- Closes the motor end of a linear axis and holds the screw's thrust bearing. x = 0 is the body's end face, motor toward -x; z = 0 is the bed, which the cap must not touch.
- Screw axis y -4.5, z 22.5. Shaft tip at x -35, to stand 14 proud of the motor face.
- Motor: 38 H7 recess, 2.5 deep; M4 on 29 x 36 about the axis.
- Bearing 22 x 11, from x -10.5 to 0.5, held by an M26 x 1 ring 7 long.
- Body: 67 wide about y 0 and 44 high, with a guide rail on it up to z 50; Ø32 counterbore 3.5 deep; 3.5 mm dowel hole at (29, 37); M4 threads at (±28.5, 6.5), (28.5, 31), (-22, 31). The cap needs 0.25 play a side for alignment.
- Cover strip's end and its 14.3 x 3.2 x 7.5 wedge, from z 42.4 up; M3 set screw above at x -4, y 1.2.
- Rubber stop with Ø3.1 stem at (-17.5, 47.4).
- Thrust 400 N; about 245 N radial.
- Yearly need: 1,500.

The motor's centring and the bearing must share one axis, so recess, ring thread and bearing seat are cut in one set-up. The cap is milled from 6061-T6 flat bar, with a second set-up for the other side and a third for the M3 hole in its top.

The shaft fixes the length at 21 mm. Behind the bearing a 2.5 mm shoulder with an 18.5 mm bore takes thrust one way: 400 N / (π x 22 x 2.5) is only 2.3 MPa in shear.

A 31.5 mm spigot in the 32 mm counterbore gives the 0.25 mm of play, so the cap can be centred by the screw before it is tightened. The screw holes are 4.5 mm for the same reason. Their counterbores are 7 mm deep because one breaks into the motor recess; the 4 mm heads then lie 0.5 mm below its floor.

The underside starts at z 0.5, clear of the bed. A 14.6 x 3.2 mm window, 8 mm deep, takes strip and wedge.

The part in CadQuery (millimetres):

```python
"""Drive cap."""

from math import radians, sqrt, tan
import cadquery as cq

PITCH = {1.4: 0.3, 2.5: 0.45, 3: 0.5, 4: 0.7, 5: 0.8}
CLEARANCE = {1.4: 1.5, 2.5: 2.9, 3: 3.4, 4: 4.5}
FINE_PITCH = 1
DRILL_POINT = 140
MOUTH = 0.3  # chamfer on small holes
LEAD_IN = 0.5  # chamfer on seats, spigots and shaft ends
TIGHT = 0.02
WIDTH = 69
DRIVE_CAP_L = 21
AXIS_Y = -4.5
AXIS_Z = 22.5
PROFILE_H = 44
CAP_Z0, CAP_Z1 = 0.5, 50.5
CROWN_R, CROWN_RUN = 30, 13.5  # the falling corner of the top
EDGE_R, CROWN_EDGE_R = 0.6, 1.2
CAP_SCREW_Y, CAP_SCREW_INNER_Y, CAP_SCREW_LOW, CAP_SCREW_HIGH = 28.5, -22, 6.5, 31
CAP_SCREWS = [(CAP_SCREW_Y, CAP_SCREW_LOW), (-CAP_SCREW_Y, CAP_SCREW_LOW), (CAP_SCREW_Y, CAP_SCREW_HIGH), (CAP_SCREW_INNER_Y, CAP_SCREW_HIGH)]
CAP_CBORE_D, DRIVE_CBORE = 8, 7
CAP_PLAY, SPIGOT_SEAT, SPIGOT_L = 0.25, 32, 3
SPIGOT_D = SPIGOT_SEAT - 2 * CAP_PLAY
DOWEL_AT = (29, 37)
DOWEL_D = 3
DOWEL_DEPTH = 5.5
RECESS_D, RECESS_DEPTH = 38, 2.5  # motor face: centring recess 38 H7
RELIEF_W, RELIEF_DEPTH = 1.5, 0.2  # round the recess's floor, as wide as the finest end mill
MOTOR_W, MOTOR_H = 29, 36  # motor face: M4 on 29 x 36
MOTOR_THREAD = 10
WINDOW_W, WINDOW_H, WINDOW_R, WINDOW_MOUTH = 14.6, 3.2, 1.3, 0.4
CLAMP_SCREW_X, CLAMP_SCREW_Y = 4, 1.2
WINDOW_DEPTH = 8
CLAMP_THREAD = 6
BUFFER_AT = (-17.5, 47.4)
BUFFER_HOLE = 3
BUFFER_DEPTH = 6
RING_X = 3.5
RING_THREAD = 26
RING_L = 7
RING_NOSE = 2
RING_CHAMFER = 0.75
PROUD = 2  # the bearing stands this far out of its seat, in the bore that is tapped for its ring
TAP_LEAD = 3.25 * FINE_PITCH  # the tap's tip goes this far past a seated ring's last full turn
RING_TAPPED = RING_L - RING_NOSE - RING_CHAMFER + TAP_LEAD  # from the ring's face
RING_RELIEF_D = 18.5  # clears the inner ring
FIXED = (8, 22, 11)  # bearing 30/8-2RS
FIXED_X = RING_X + RING_L
STRIP_T = 1.6
STRIP_Z = PROFILE_H - STRIP_T


def point_length(d):
    return d / 2 / tan(radians(DRILL_POINT / 2))


def hole(*steps, mouth=MOUTH):
    """What drills and cutters take away below z = 0: steps of (diameter, depth), widest first."""
    corners, top = [(0, 0)], mouth
    if mouth:
        corners.append((steps[0][0] / 2 + mouth, 0))
    for d, depth in steps:
        corners += [(d / 2, -top), (d / 2, -depth)]
        top = depth
    corners.append((0, -top - point_length(steps[-1][0])))
    return cq.Workplane("XZ").polyline(corners).close().revolve(360, (0, 0, 0), (0, 1, 0)).val()


def tap_drill(size):
    return size - PITCH[size]


def drill_depth(size, thread):
    """How deep a blind thread is drilled."""
    return round(thread + 2.5 * PITCH[size], 1)


def tapped(size, thread, mouth=MOUTH):
    return hole((size, thread), (tap_drill(size), drill_depth(size, thread)), mouth=mouth)


def pilot_drill(d):
    return round(d - 0.2, 1)


def reamed(d, depth):
    return hole((d, depth), (pilot_drill(d), depth + LEAD_IN))


def placed(tool, points):
    """The tool at each point of a workplane whose normal points out of the metal."""
    return points.eachpoint(lambda loc: tool.moved(loc), True)


# The cap's face on the body is x = 0, and its top falls away to one side
side = WIDTH / 2
crown_z = CAP_Z1 - CROWN_R + sqrt(CROWN_R**2 - CROWN_RUN**2)
cap = (
    cq.Workplane("YZ")
    .moveTo(-side, crown_z)
    .lineTo(-side, CAP_Z0)
    .lineTo(side, CAP_Z0)
    .lineTo(side, CAP_Z1)
    .lineTo(-side + CROWN_RUN, CAP_Z1)
    .tangentArcPoint((-side, crown_z), relative=False)
    .close()
    .extrude(-DRIVE_CAP_L)
)
cap = cap.edges("|X and (<Z or >Y)").fillet(EDGE_R)
cap = cap.edges("|X").edges("<Y").edges(">Z").fillet(CROWN_EDGE_R)

# Spigot
spigot = (
    cq.Workplane("YZ", origin=(0, AXIS_Y, AXIS_Z))
    .circle(SPIGOT_D / 2)
    .extrude(SPIGOT_L)
    .faces(">X")
    .edges()
    .chamfer(LEAD_IN)
)
cap = cap.union(spigot)

# Cap screws
cap = (
    cap.copyWorkplane(cq.Workplane("ZY", origin=(-DRIVE_CAP_L, 0, 0)))
    .pushPoints([(z, y) for y, z in CAP_SCREWS])
    .cboreHole(CLEARANCE[4], CAP_CBORE_D, DRIVE_CBORE)
)

# Window
window = (
    cq.Workplane("YZ", origin=(0, AXIS_Y, STRIP_Z + WINDOW_H / 2))
    .rect(WINDOW_W, WINDOW_H)
    .extrude(-WINDOW_DEPTH)
    .edges("|X")
    .fillet(WINDOW_R)
)
window_mouth = cq.selectors.BoxSelector(
    (-MOUTH, AXIS_Y - WINDOW_W / 2 - MOUTH, STRIP_Z - MOUTH),
    (MOUTH, AXIS_Y + WINDOW_W / 2 + MOUTH, STRIP_Z + WINDOW_H + MOUTH),
    boundingbox=True,
)
cap = cap.cut(window).edges(window_mouth).chamfer(WINDOW_MOUTH)

# Clamp screw, buffer and dowel
cap = (
    cap.cut(placed(tapped(3, CLAMP_THREAD, mouth=0), cq.Workplane("XY", origin=(0, 0, CAP_Z1)).pushPoints([(-CLAMP_SCREW_X, CLAMP_SCREW_Y)])))
    .cut(placed(hole((BUFFER_HOLE, BUFFER_DEPTH)), cq.Workplane("YZ").pushPoints([BUFFER_AT])))
    .cut(placed(reamed(DOWEL_D - TIGHT, DOWEL_DEPTH), cq.Workplane("YZ").pushPoints([DOWEL_AT])))
)

# Bearing bore: (diameter, place along the axis) from the motor face
seat_end, tap_d = FIXED_X + FIXED[2], RING_THREAD - FINE_PITCH
thread_end, relief_end, groove = RING_X + RING_TAPPED, FIXED_X + PROUD, RECESS_DEPTH + RELIEF_DEPTH
bore_section = [
    (0, 0), (RECESS_D + 2 * LEAD_IN, 0), (RECESS_D, LEAD_IN), (RECESS_D, groove),
    (RECESS_D - 2 * RELIEF_W, groove), (RECESS_D - 2 * RELIEF_W, RECESS_DEPTH),
    (RING_THREAD + 2 * LEAD_IN, RECESS_DEPTH), (RING_THREAD, RECESS_DEPTH + LEAD_IN), (RING_THREAD, thread_end),
    (tap_d, thread_end), (tap_d, relief_end), (FIXED[1] + 2 * LEAD_IN, relief_end), (FIXED[1], relief_end + LEAD_IN),
    (FIXED[1], seat_end), (RING_RELIEF_D, seat_end), (RING_RELIEF_D, DRIVE_CAP_L + SPIGOT_L), (0, DRIVE_CAP_L + SPIGOT_L),
]
bore = (
    cq.Workplane("XY", origin=(-DRIVE_CAP_L, AXIS_Y, AXIS_Z))
    .polyline([(x, d / 2) for d, x in bore_section])
    .close()
    .revolve(360, (0, 0, 0), (1, 0, 0))
)
cap = cap.cut(bore)

# Motor holes
motor_holes = cq.Workplane("ZY", origin=(-DRIVE_CAP_L, AXIS_Y, AXIS_Z)).rarray(MOTOR_H, MOTOR_W, 2, 2)
cap = cap.cut(placed(tapped(4, MOTOR_THREAD), motor_holes))

result = cap
```
